This piece closes the rear of an underwater motor tube and guides the propeller shaft. Zero is the tube's rear face; distances run aft.
- Tube: 48 outside, bore 43 for 7.5 inward, then M42 × 1 to 16 deep.
- Rear bearing 608 (8 × 22 × 7) from 7 to 14. It slides in, already on the shaft, and takes up to 60 N astern.
- Shaft: 8 across to 15, then a 7 mm seal track from 16 to 68.
- Two 7 × 16 × 7 lip seals, ending at 68.
- The duct's carrier has a 22 bore and sits from 58 to 68; the propeller starts at 70.
- A zinc anode, 12 × 4 with an M3 screw, must touch bare metal on the inboard side.
- An M3 × 4 button screw goes square into the taper at 14, 40° anticlockwise from outboard as seen from aft.

The motor room is dry, outside is sea water at 10 bar, 15 in test. Tools must be able to unscrew it. Four per vehicle, 240 a year.

Bearing, seals and tube must share one axis, so the piece is turned from aluminium 6061-T6 bar, with bearing seat and tube thread cut in one holding.

The front screws into the tube behind a 2 mm O-ring. The bearing seat is 22.03, so the bearing slides in, and a shoulder at 14 takes the astern thrust. Around it the body tapers from 48 to a neck 26 across, which lets water run to the propeller.

The seals enter from the rear into a 16 bore. A 4 mm thick inner collar with a 10 mm hole holds them against the water: 1.5 × π/4 × (16² − 7²) = 244 N in test. Around them a 21.96 spigot carries the duct.

Two flats, 24 apart, take a spanner and leave at least 3 mm of neck wall. The anode sits in a shallow spot face on the taper, with a blind M3 thread. There is a second blind M3 at 40°.

The model, in build123d:

```python
"""Pod tail. The tube's rear face, the brief's zero, is at z = 160; z runs aft and x outboard."""

import math
from functools import cache
from typing import NamedTuple
from build123d import *

def sin(degrees):
    return math.sin(math.radians(degrees))


def cos(degrees):
    return math.cos(math.radians(degrees))


def polar(r, angle, z=0):
    return Vector(r * cos(angle), r * sin(angle), z)


PITCH = {2: 0.4, 3: 0.5, 4: 0.7, 5: 0.8, 6: 1, 8: 1.25, 10: 1.5}  # ISO coarse
GROOVE = {1.5: (1.2, 2), 2: (1.6, 2.7), 3: (2.4, 4), 5.3: (4.25, 6.3)}  # O-ring cord: depth and width for 20% squeeze
SLIP = 0.05
LEAD_IN = (0.7, 1.2)  # of a drilled bore that an O-ring enters: 30 degrees, and wider than the ring


class Bore(NamedTuple):
    """A hole from its mouth: kind is drill, ream, flat (bottomed) or tap; depth is that of the full diameter."""
    at: Vector
    along: Vector
    d: float
    depth: float
    kind: str = "drill"
    tap: float = 0
    pitch: float = 0
    thread: float = 0
    sink: float = 0
    lead_in: bool = False


def drilled(at, along, d, depth, kind="drill", sink=0, lead_in=False):
    return Bore(Vector(at), Vector(along), d, depth, kind, sink=sink, lead_in=lead_in)


def tapped(at, along, size, thread, pitch=0, depth=0):
    pitch = pitch or PITCH[size]
    return Bore(Vector(at), Vector(along), round(size - pitch + 0.01, 1), depth or thread + 3 * pitch, "tap", size, pitch, thread)


def groove(bore_r, z, cord, way=1, slip=SLIP):
    """Four corners of a spigot's O-ring groove, which starts at z."""
    depth, width = GROOVE[cord]
    return [(bore_r - slip, z), (bore_r - depth, z), (bore_r - depth, z + way * width), (bore_r - slip, z + way * width)]


def in_groove(z, cord, way=1):
    return z + way * GROOVE[cord][1] / 2


def moved_along(points, z, way=1):
    return [(p[0], z + way * p[1], *p[2:]) for p in points]


class Joint(NamedTuple):
    """A fine tube thread behind an O-ring, measured from the shoulder. It engages over twice the thinner wall that it joins."""
    size: float
    pitch: float
    seal_r: float
    cord: float
    seal: float
    length: float
    ring_at: float = 1.5

    def male(self):
        root, start = self.size / 2 - 0.8 * self.pitch, self.seal + 2 * self.pitch
        return [(self.seal_r - SLIP, 0), *groove(self.seal_r, self.ring_at, self.cord), (self.seal_r - SLIP, self.seal), (root, self.seal),
                (root, start), (self.size / 2, start), (self.size / 2, self.length, 0.7 * self.pitch)]

    def female(self, bore_r):
        r, end = self.size / 2, self.length + 1
        return [(self.seal_r, 0, 0.5), (self.seal_r, self.seal + 1), (r, self.seal + 1), (r, end), (r + 0.25, end), (r + 0.25, end + 3), (bore_r, end + 3)]

    def thread(self, male, z, way=1):
        start, end = (self.seal + 2 * self.pitch, self.length) if male else (self.seal + 1, self.length + 1)
        return thread(male, self.size, self.pitch, z + way * start, z + way * end)

    def port(self, at, along, depth, past=1.5):
        """The female half, where it is drilled and tapped; the tap runs that far past the male end."""
        return [drilled(at, along, 2 * self.seal_r, self.seal + 1, "flat", lead_in=True), tapped(at, along, self.size, self.length + past, self.pitch, depth)]

    def ring(self, z, way=1):
        return Pos(0, 0, z + way * in_groove(self.ring_at, self.cord))


def thread(male, d, pitch, start, end):
    ends = [tuple(p) if isinstance(p, (tuple, Vector)) else (0, 0, p) for p in (start, end)]
    return {"male": male, "d": d, "pitch": pitch, "from": ends[0], "to": ends[1]}


POD_JOINT = Joint(42, 1, 21.5, 2, 6.5, 15)
POD_R = 24
POD_TUBE = 160
POD_TAPER, POD_NECK, NECK_R, SPIDER_AT, SPIDER, SPIDER_SEAT_R = 168, 182, 13, 218, 10, 11
TAIL_SCREW = (174, 40)
TAIL_ROOM_R = 17
NECK_ROOM = (18, 210)
NECK_FLATS = (24, 204, 216)
POD_ANODE, POD_ANODE_AT, POD_ANODE_SUNK = (12, 4), (175, 180), 0.8  # on the tail's inboard side
BEARING_608, POD_BEARINGS, POD_SEAL = (8, 22, 7), (68, 167), (7, 16, 7)
TAIL_END = SPIDER_AT + SPIDER


def chamfered(points):
    """Corners (r, z) or (r, z, chamfer) with the chamfers cut."""
    out = []
    for before, here, after in zip([points[-1], *points], points, [*points[1:], points[0]]):
        at = Vector(*here[:2])
        ways = [(Vector(*p[:2]) - at).normalized() * here[2] for p in (before, after)] if len(here) > 2 else [Vector()]
        out += [((at + way).X, (at + way).Y) for way in ways]
    return out


def section(points):
    """The half section of a turned piece."""
    return Face(Wire.make_polygon([(r, 0, z) for r, z in chamfered(points)]))


def cutters(holes):
    """The room that holes take; threads stand at their major diameter."""
    solids = []
    for h in holes:
        r, point = h.d / 2, 0 if h.kind == "flat" else 0.3 * h.d
        wide, deep = LEAD_IN if h.lead_in else [max(0, h.sink / 2 - r)] * 2
        mouth = [(h.tap / 2, 0), (h.tap / 2, h.thread), (r, h.thread)] if h.tap else [(r + wide, 0), (r, deep)]
        corners = list(dict.fromkeys([(0, 0), *mouth, (r, h.depth), (0, h.depth + point)]))
        solids.append(Solid.revolve(Plane(h.at, z_dir=h.along) * section(corners), 360, Axis(h.at, h.along)))
    return solids


def point(place, *at):
    return (place * Pos(*at)).position


def way(place, *along):
    return point(place, *along) - place.position


def turned(points, holes=()):
    """A revolved piece with its holes."""
    with BuildPart() as part:
        revolve(section(points), Axis.Z)
        if holes:
            add(cutters(holes), mode=Mode.SUBTRACT)
    return part.part


POD_SEAT_R, POD_SHOULDER_R = BEARING_608[1] / 2 + 0.015, 9.5  # the bearings slide in, already pressed onto their shaft
POD_SEALS = [TAIL_END - k * POD_SEAL[2] for k in (2, 1)]
TAIL_START, TAIL_SHOULDER = POD_TUBE - POD_JOINT.length, POD_BEARINGS[1] + BEARING_608[2]
POD_TAIL_SECTION = [(TAIL_ROOM_R, TAIL_START, 0.5), *moved_along(POD_JOINT.male(), POD_TUBE, -1)[::-1], (POD_R, POD_TUBE, 0.4), (POD_R, POD_TAPER), (NECK_R, POD_NECK),
                    (NECK_R, SPIDER_AT), (SPIDER_SEAT_R - 0.02, SPIDER_AT), (SPIDER_SEAT_R - 0.02, TAIL_END, 0.5), (POD_SEAL[1] / 2, TAIL_END, 0.5), (POD_SEAL[1] / 2, POD_SEALS[0]),
                    (5, POD_SEALS[0]), (5, NECK_ROOM[1]), (NECK_ROOM[0] / 2, NECK_ROOM[1]), (NECK_ROOM[0] / 2, TAIL_SHOULDER + 1), (POD_SHOULDER_R, TAIL_SHOULDER + 1),
                    (POD_SHOULDER_R, TAIL_SHOULDER), (POD_SEAT_R, TAIL_SHOULDER), (POD_SEAT_R, POD_BEARINGS[1] - 1, 0.5), (TAIL_ROOM_R, POD_BEARINGS[1] - 1)]
TAPER_ANGLE = math.degrees(math.atan((POD_R - NECK_R) / (POD_NECK - POD_TAPER)))


def on_taper(z, angle, sunk=0):
    """Mouth and direction of a hole square to the tail's taper."""
    inward = -polar(cos(TAPER_ANGLE), angle, sin(TAPER_ANGLE))
    return polar(POD_R - (z - POD_TAPER) * sin(TAPER_ANGLE) / cos(TAPER_ANGLE), angle, z) + inward * sunk, inward


TAIL_TAP = tapped(*on_taper(*TAIL_SCREW), 3, 4.8, depth=5.6)  # blind
POD_ANODE_SEAT = drilled(*on_taper(*POD_ANODE_AT, -1), POD_ANODE[0] + 0.5, POD_ANODE_SUNK + 1, "flat")
POD_ANODE_TAP = tapped(*on_taper(*POD_ANODE_AT, POD_ANODE_SUNK), 3, 4.8, depth=5.6)


@cache
def make_pod_tail():
    flats, start, end = NECK_FLATS
    with BuildPart() as part:
        add(turned(POD_TAIL_SECTION, [TAIL_TAP, POD_ANODE_SEAT, POD_ANODE_TAP]))
        with Locations([Rot(0, 0, a) * Pos(flats / 2, 0, start) for a in (90, 270)]):
            Box(NECK_R, 2 * NECK_R, end - start, align=(Align.MIN, Align.CENTER, Align.MIN), mode=Mode.SUBTRACT)
    return part.part


result = make_pod_tail()
```
